- Carries a 100 W servo in a robot's arm, lets its belt be tightened, and leads its heat into the cast frame.
- Datum: the motor axis, and the plane of three frame bosses (z = 0). The bosses are 13 mm across, with M5 threads at (-30, -13), (-12, -28) and (18, -28).
- The motor stands above, shaft down: 40 mm square flange, 30 mm spigot 2.5 high, two 4.5 mm screw holes on a 46 mm circle at -45° and 135°.
- Its pulley, up to 18.5 mm across, hangs below, with the hub's end at z = 0. The belt runs toward +x, 14 mm below the bosses.
- Allow 160 N of belt load on the shaft. The motor needs 2 mm of travel either way along x, set by a screw and then locked.
- Another motor's space begins at y = +23.
- Quantity: 1,000 a year.

The plate has to conduct heat, hold threads and take a steady belt load, so it is 6 mm 5052 aluminium, cut by laser and bent once. It lies flat on the three bosses. Slots 5.5 mm wide, with 4 mm between their end centres, give the ±2 mm of travel. A 30.3 mm hole centres the motor by its spigot and lets the shaft through, and the two motor screws thread into the plate.

For tightening, an 11.5 mm wide tab is bent down at the end away from the belt. An M4 screw through it, 15 mm below the plate, pushes on the side of the boss at (-12, -28) and so draws the motor back. At 160 N the tab's root sees 160 x 18 / (11.5 x 6² / 6) = 42 MPa, well within 5052-H32. The inside bend radius is 9 mm, one and a half times the thickness. The edge toward the other motor stays at y = 22.

CAD program (CadQuery, mm):

```python
"""Roll motor plate."""

import cadquery as cq

CLEAR = {3: 3.4, 4: 4.5, 5: 5.5, 6: 6.6, 8: 9, 10: 10.5}

FRAME40 = dict(pcd=46, screw=4, holes=2, spigot=30)
PLATE_T = 6
PLATE_BEND = 9
PLATE_POSTS = [(-30, 13), (-12, 28), (18, 28)]
PLATE_SLIDE = 4
PLATE_OUTLINE = [(-22, -22), (22, -22), (28, 21), (28, 34), (-25, 34), (-25, 19.5), (-39, 19.5), (-39, 6.5), (-22, -3)]
TAB_X = -41
TAB_Y = (22.5, 34)
TAB_L = 22
JACK_Z = -15


def make_tab():
    """The edge of a sheet that is bent down at its end, drawn across the tab."""
    end = PLATE_OUTLINE[2][0]
    inside = TAB_X + PLATE_T / 2
    outside = TAB_X - PLATE_T / 2
    bend_x = inside + PLATE_BEND
    return (
        cq.Workplane("XZ", origin=(0, TAB_Y[0], 0))
        .moveTo(end, 0)
        .lineTo(bend_x, 0)
        .tangentArcPoint((inside, -PLATE_BEND), relative=False)
        .lineTo(inside, -TAB_L)
        .lineTo(outside, -TAB_L)
        .lineTo(outside, -PLATE_BEND)
        .tangentArcPoint((bend_x, PLATE_T), relative=False)
        .lineTo(end, PLATE_T)
        .close()
        .extrude(-(TAB_Y[1] - TAB_Y[0]))
    )


def make_stroke_motor_plate():
    plate = cq.Workplane("XY").polyline(PLATE_OUTLINE).close().extrude(PLATE_T).union(make_tab())

    motor_holes = (
        cq.Workplane("XY")
        .circle((FRAME40["spigot"] + 0.3) / 2)
        .polarArray(FRAME40["pcd"] / 2, 45, 360, FRAME40["holes"])
        .circle(FRAME40["screw"] / 2)
        .extrude(PLATE_T)
    )
    post_slots = (
        cq.Workplane("XY")
        .pushPoints(PLATE_POSTS)
        .slot2D(PLATE_SLIDE + CLEAR[5], CLEAR[5])
        .extrude(PLATE_T)
    )
    jack_hole = (
        cq.Workplane("YZ", origin=(TAB_X - PLATE_T, PLATE_POSTS[1][1], JACK_Z))
        .circle(4 / 2)
        .extrude(2 * PLATE_T)
    )
    return plate.cut(motor_holes).cut(post_slots).cut(jack_hole)


result = make_stroke_motor_plate().mirror("XZ")
```
